- Backbone inside a tug's handle head.
- Datum: the handle's hinge; x along the neck toward the operator, z square to it.
- Neck: box section, 80 wide, underside z = −20, ends at x = 204.
- Handlebar: four M6 through the neck at x = 157 and 181, y = ±15; two feet with M6 at (282, ±48), soles at z = −20.
- Throttle: M4 at (274, ±29), base z = −20. Cable clip: M4 at (216, 13).
- Lower shell: 3.5 mm screws at (248, ±30) and (296, ±37), from above.
- Safety pad: hinged at x = 341, z = −32 on a bar under this part. Two 9.6 mm posts at y = ±25, z = −4 pass through it and rise 1.5 mm as the pad swings. Springs 16 mm across push from x = 351. The pad must stop at x = 370, near z = 12.
- Safety switch: M2 at x = 361.75, y = −11.75 and −2.25, base z = 15.
- Loads: 250 N down on grips at x = 315; 250 N on the pad.

Nearly everything sits on one level, z = −20, so the part is a flat plate under the neck whose end is bent up into a Z. It is 5 mm S235, laser-cut, bent, drilled, tapped and welded to the neck.

The plate is 56 mm wide at the neck and widens to 112 for the handlebar's feet. If all 250 N came through the feet, bending at the neck's end would be 250 × 111 / 233 mm³, about 120 MPa. In fact the handlebar's clamped middle shares it.

The upturned wall, x = 346 to 351, seats the springs. Its 12.5 mm holes sit 1 mm above the posts' resting line, so the posts can rise. On top a shelf runs out to x = 370: it carries the switch, and its edge stops the pad. A 250 N push there gives about 29 MPa at the wall's foot.

Metal screws get tapped holes; the shell's get 4.2 mm clearance.

CAD program (CadQuery, mm):

```python
"""Head frame. Carries handlebar, shells and throttle. Its upturned end seats the pad's springs, and the shelf on top carries the safety switch and ends the pad's stroke."""

import cadquery as cq

SIDES = (-1, 1)  # left, right
HEAD_T = 5
BEND_R = 5  # inside radius
NECK_H = 40
GRIP_X = 315
WING_X = 169
FORK_X = 139
BAR_PITCH = (24, 30)
BAR_FOOT = (282, 48)
FEET = [(248, 30), (296, 37)]
FLANGE_X, FLANGE_W, SHELF_Z, SHELF_END = 346, 72, 15, 370  # the head frame's upturned end
POST_Y = 25
POST_Z = -4
POST_HOLE = 12.5
CLIP_X = 216
TAPPET_X = FLANGE_X + 7
TRIP_REACH = 8.75
CLIP_SCREW = 13


def mirrored(spots):
    return [(x, s * y) for x, y in spots for s in SIDES]


FORK_SCREWS = mirrored([(WING_X + s * BAR_PITCH[0] / 2, BAR_PITCH[1] / 2) for s in SIDES])
BAR_SCREWS = mirrored([BAR_FOOT])
FOOT_SCREWS = mirrored(FEET)
THROTTLE_SCREWS = mirrored([(GRIP_X - 41, 29)])
TRIP_SCREWS = [(TAPPET_X + TRIP_REACH, -7 + s * 9.5 / 2) for s in SIDES]
PAD_POSTS = [(s * POST_Y, POST_Z + 1) for s in SIDES]  # the posts rise as the pad swings


def symmetric(half):
    """Corners on both sides of the x axis."""
    return [*half, *[(x, -y) for x, y in reversed(half)]]


low, half, (x, y) = -NECK_H / 2 - HEAD_T, FLANGE_W / 2, BAR_FOOT
plan = [(FORK_X + 6, 28), (228, 28), (240, 42), (x - 8, y + 8), (x + 8, y + 8), (x + 18, y - 3), (318, half), (FLANGE_X - 9, half)]
plate = cq.Workplane("XY", origin=(0, 0, low)).polyline(symmetric(plan)).close().extrude(HEAD_T)

outer = BEND_R + HEAD_T
back = FLANGE_X + HEAD_T
end = (
    cq.Workplane("XZ")
    .moveTo(FLANGE_X - 9, low)
    .lineTo(back - outer, low)
    .tangentArcPoint((outer, outer))
    .lineTo(back, SHELF_Z - outer)
    .tangentArcPoint((BEND_R, BEND_R))
    .lineTo(SHELF_END, SHELF_Z - HEAD_T)
    .lineTo(SHELF_END, SHELF_Z)
    .lineTo(FLANGE_X + outer, SHELF_Z)
    .tangentArcPoint((-outer, -outer))
    .lineTo(FLANGE_X, low + outer)
    .tangentArcPoint((-BEND_R, -BEND_R))
    .lineTo(FLANGE_X - 9, low + HEAD_T)
    .close()
    .extrude(half, both=True)
)

frame = (
    plate.union(end)
    .copyWorkplane(cq.Workplane("YZ", origin=(back, 0, 0)))
    .pushPoints(PAD_POSTS)
    .hole(POST_HOLE, HEAD_T)
    .copyWorkplane(cq.Workplane("XY", origin=(0, 0, SHELF_Z)))
    .pushPoints(FORK_SCREWS + BAR_SCREWS)
    .hole(6)
    .pushPoints(FOOT_SCREWS)
    .hole(4.2)
    .pushPoints([*THROTTLE_SCREWS, (CLIP_X, CLIP_SCREW)])
    .hole(4)
    .pushPoints(TRIP_SCREWS)
    .hole(2)
)

result = frame
```
